- Carries a small servo motor in a robot's forearm and lets its belt be tensioned. Each robot has two, so 600 a year.
- Datum: the motor's axis and mounting face, x along the forearm.
- Motor: 40 mm square flange, pilot 30 mm across and 2.5 mm high, four 4.5 mm holes on a 46 mm circle.
- Forearm: the motor hangs through a window 48 mm long (x) and 52 mm high. Round it is a milled recess of 88 × 52 mm with M4 threads at (±31, ±13). The other motor's window, of the same size, begins 12.7 mm beyond this one along x and cuts into the recess.
- The belt runs nearly along x and needs about 1 mm of adjustment each way.
- Motor torque: 0.43 N m peak, on a pulley of 31.8 mm pitch diameter. Belt tension up to 35 N.
- Closed room, some belt dust.

The forces are small: 0.43 N m on a 15.9 mm radius is 27 N, besides the belt's tension. The plate mainly has to bridge the window and slide.

I use 4 mm S235, laser-cut, 76 × 46 mm, zinc plated. It rests on 14 mm of forearm at one side of the window and on the 12.7 mm web toward the other motor's window, which its end overhangs by 1.3 mm. The 88 mm recess leaves 6 mm at either end for movement.

Four slots, 7 × 4.5 mm, lie along x over the forearm's threads. They allow 1.5 mm each way with M4 screws.

The motor's pilot drops into a 30.3 mm hole and doesn't reach through the plate. Two M4 screws in opposite corners, in threads tapped through the plate, hold a motor this small.

The slots are symmetrical about both axes, so the same plate serves motors facing either way.

The model, in build123d:

```python
"""Wrist motor plate."""

import math
from typing import NamedTuple
from build123d import *

SHOULDER_X, SHOULDER_Z = 155, 450
ARM_LENGTH, ELBOW_OFFSET, FORE_LENGTH = 585, 175, 718
ARM_PITCH = 123
FORE_PITCH = 40
FLOOR = Location()
SHOULDER = Pos(SHOULDER_X, 0, SHOULDER_Z) * Rot(90, 0, 0)
ARM = SHOULDER * Rot(0, 0, ARM_PITCH)
ARM_TOP = ARM * Pos(ARM_LENGTH, 0)
ELBOW = ARM_TOP * Rot(0, 0, FORE_PITCH - ARM_PITCH)
FORE = ELBOW * Pos(0, ELBOW_OFFSET)
NEAR = Rot(90, 0, 0)
FLIP = Rot(180, 0, 0)


def up(z):
    return Pos(0, 0, z)


def polar(r, angle, at=(0, 0)):
    return at[0] + r * math.cos(math.radians(angle)), at[1] + r * math.sin(math.radians(angle))


def ring(count, d, first=0):
    return [polar(d / 2, first + 360 * k / count) for k in range(count)]


def corners(w, h):
    return [(-w / 2, -h / 2), (w / 2, -h / 2), (w / 2, h / 2), (-w / 2, h / 2)]


CENTRE = [(0, 0)]
LEAD_IN = 0.5
WRIST_CENTRES = (320, 380)
WRIST_MOTOR_Y = 54
MOTOR_PAD_Z = 48.5
MOTOR_ROOM_HALF = 40
WRIST_MOTORS_AT = [(FORE_LENGTH - math.sqrt(c ** 2 - WRIST_MOTOR_Y ** 2), WRIST_MOTOR_Y) for c in WRIST_CENTRES]


def shifted(points, inset):
    """A counter-clockwise polygon (x, y, corner radius), moved inward."""
    out = []
    for a, b, c in zip(points[-1:] + points[:-1], points, points[1:] + points[:1]):
        u, v = (Vector(*b[:2]) - Vector(*a[:2])).normalized(), (Vector(*c[:2]) - Vector(*b[:2])).normalized()
        p = Vector(*b[:2]) + Vector(-u.Y - v.Y, u.X + v.X) * (inset / (1 + u.dot(v)))
        r = b[2] if len(b) > 2 else 0
        out.append((p.X, p.Y, r and max(r - math.copysign(1, u.cross(v).Z) * inset, 1)))
    return out


def outline(points, inset=0):
    """A face from a polygon (x, y, corner radius)."""
    points, stops = shifted(list(points), inset), []
    for a, b, c in zip(points[-1:] + points[:-1], points, points[1:] + points[:1]):
        p = Vector(*b[:2])
        u, v = (Vector(*a[:2]) - p).normalized(), (Vector(*c[:2]) - p).normalized()
        half = math.radians(u.get_angle(v)) / 2
        leg = b[2] / math.tan(half)
        stops.append((p + u * leg, b[2] and p + (u + v).normalized() * (b[2] / math.sin(half) - b[2]), p + v * leg))
    edges = []
    for (start, middle, end), after in zip(stops, stops[1:] + stops[:1]):
        if middle != 0:
            edges.append(Edge.make_three_point_arc(start, middle, end))
        if (after[0] - end).length > 1e-6:
            edges.append(Edge.make_line(end, after[0]))
    return Face(Wire(edges))


def oblong(w, h, r=0, at=(0, 0)):
    return [(at[0] + x, at[1] + y, r) for x, y in corners(w, h)]


def prism(points, z0, z1, on=FLOOR, mode=Mode.ADD, inset=0):
    extrude(on * up(z0) * outline(points, inset), amount=z1 - z0, dir=Plane(on).z_dir, mode=mode)


def rod(d, z0, z1, at=CENTRE, on=FLOOR, mode=Mode.ADD):
    with Locations(*[on * Pos(x, y, (z0 + z1) / 2) for x, y in at]):
        Cylinder(d / 2, abs(z1 - z0), mode=mode)


def bore(d, z0, z1, at=CENTRE, on=FLOOR):
    rod(d, z0, z1, at, on, Mode.SUBTRACT)


def steps(z, *lands):
    """A stepped contour (radius, z) from z on; each land is (diameter, to z) or a taper (diameter, to z, end diameter)."""
    points = []
    for d, end, *taper in lands:
        points += [(d / 2, z), ((taper[0] if taper else d) / 2, end)]
        z = end
    return [p for k, p in enumerate(points) if k == 0 or p != points[k - 1]]


class Turned(NamedTuple):
    outside: list
    inside: list = ()
    edge: float = LEAD_IN

    def contour(self, inner=False):
        """The outside or the bore, with its square outer corners chamfered."""
        points, way, out = list(self.inside if inner else self.outside), -1 if inner else 1, []
        ends = [(points[0][0] - 9 * way, points[0][1]), *points, (points[-1][0] - 9 * way, points[-1][1])]
        for a, (r, z), b in zip(ends, points, ends[2:]):
            if a[1] == z and b[0] == r and way * (r - a[0]) > self.edge:
                out += [(r - way * self.edge, z), (r, z + self.edge)]
            elif b[1] == z and a[0] == r and way * (r - b[0]) > self.edge:
                out += [(r, z - self.edge), (r - way * self.edge, z)]
            else:
                out.append((r, z))
        return out

    def section(self):
        outside = self.contour()
        return outside + (self.contour(True)[::-1] if self.inside else [(0, outside[-1][1]), (0, outside[0][1])])


METRIC = {3: (0.5, 3.4, 5.5, 2.5, 6.5), 4: (0.7, 4.5, 7, 3, 8), 5: (0.8, 5.5, 8.5, 4, 10), 6: (1, 6.6, 10, 5, 11), 8: (1.25, 9, 13, 6, 15), 10: (1.5, 11, 16, 8, 18), 12: (1.75, 13.5, 18, 10, 20), 16: (2, 17.5, 24, 14, 26)}
WASHERS = {4: (4.3, 9, 0.8), 8: (8.4, 15, 1.6), 10: (10.5, 18, 1.6)}  # bore, outside, thickness


class Bolts(NamedTuple):
    """A group of cap screws. on: the joint face, with z toward the heads; grip: what lies between it and the heads."""
    on: Location
    at: list
    m: int
    length: int
    grip: float
    through: float = 0  # the tapped wall's thickness, where the thread runs right through
    washer: bool = False

    def seen_from(self, place):
        return self._replace(on=place.inverse() * self.on)

    @property
    def head(self):
        return self.grip + (WASHERS[self.m][2] if self.washer else 0)

    @property
    def counterbore(self):
        return WASHERS[self.m][1] + 1 if self.washer else METRIC[self.m][4]

    @property
    def thread(self):
        return self.through or self.length - self.head + max(1.5, math.ceil(3 * METRIC[self.m][0]) / 2)

    @property
    def drilled(self):
        return self.through or self.thread + 2 * METRIC[self.m][0]

    def places(self):
        return [self.on * Pos(x, y, self.head) for x, y in self.at]


class Pins(NamedTuple):
    """Dowel pins, ISO 2338 m6. on: the joint face, with z toward the piece that slips onto them; depth: how far they are pressed into the other.
    A diamond pin stands beside a pilot, relieved toward it and away from it: it clocks the piece, and leaves the centring to the pilot."""
    on: Location
    at: list
    d: int
    length: int
    depth: float
    diamond: bool = False

    def seen_from(self, place):
        return self._replace(on=place.inverse() * self.on)

    @property
    def name(self):
        return f"{'Diamond pin' if self.diamond else 'Dowel'} {self.d}x{self.length}"

    def places(self):
        return [self.on * Pos(x, y, -self.depth) * Rot(0, 0, math.degrees(math.atan2(y, x)) * self.diamond) for x, y in self.at]


def holes(groups, place, contour):
    """Cuts the contour of each group of screws at each of its points."""
    cutters = []
    for b in [groups] if isinstance(groups, (Bolts, Pins)) else groups:
        cutter = Solid.revolve(NEAR * outline(Turned(contour(b), edge=math.inf).section()), 360, Axis.Z)
        cutters += [b.seen_from(place).on * Pos(*p) * cutter for p in b.at]
    if cutters:
        add(cutters, mode=Mode.SUBTRACT)


def tap(groups, place=FLOOR):
    holes(groups, place, lambda b: steps(-b.thread - 0.5, (b.m, 0.5)) if b.through else steps(-b.drilled, (b.m - METRIC[b.m][0], -b.thread), (b.m, 0.5)))


def clear(groups, place=FLOOR, sunk=0):
    holes(groups, place, lambda b: steps(-0.5, (METRIC[b.m][1], b.grip), (b.counterbore, b.grip + sunk)) if sunk else steps(-0.5, (METRIC[b.m][1], b.grip + 0.5)))


class Servo(NamedTuple):
    frame: int
    pilot: int
    circle: int
    flange: int
    shaft: tuple  # diameter, length, key width
    lengths: tuple  # stator, brake, encoder
    screw: int
    spigot: float  # the pilot's height
    cord: float = 0  # of the O-ring round it
    end: int = 0  # the thread in the shaft's end, DIN 332


SERVO_40 = Servo(40, 30, 46, 6, (8, 25, 3), (54, 26, 20), 4, 2.5)
PLATE_SHEET = 4
J5_MOTOR, J6_MOTOR = FORE * Pos(*WRIST_MOTORS_AT[0], MOTOR_PAD_Z), FORE * Pos(*WRIST_MOTORS_AT[1], -MOTOR_PAD_Z) * Rot(0, 180, 0)


def flange_screws(place, servo, length):
    return Bolts(place * FLIP, ring(4, servo.circle, 45), servo.screw, length, servo.flange)


WRIST_PLATE_SCREWS = [Bolts(p, corners(62, 26), 4, 10, PLATE_SHEET, MOTOR_PAD_Z - MOTOR_ROOM_HALF) for p in (J5_MOTOR, J6_MOTOR)]
WRIST_MOTOR_SCREWS = [flange_screws(p, SERVO_40, 10)._replace(at=ring(2, SERVO_40.circle, 45), through=PLATE_SHEET) for p in (J5_MOTOR, J6_MOTOR)]
points = oblong(76, 46, 5)
thick = PLATE_SHEET
place = J5_MOTOR
cleared = ()
tapped = [WRIST_MOTOR_SCREWS[0]]
round_holes = [(SERVO_40.pilot + 0.3, CENTRE)]
slots = [(7, METRIC[4][1], WRIST_PLATE_SCREWS[0].at)]

with BuildPart() as part:
    prism(points, 0, thick)
    for d, at in round_holes:
        bore(d, 0, thick, at)
    for length, width, at in slots:
        for p in at:
            prism(oblong(length, width, min(width / 2, length / 2), p), 0, thick, mode=Mode.SUBTRACT)
    clear(cleared, place)
    tap(tapped, place)

result = part.part
```
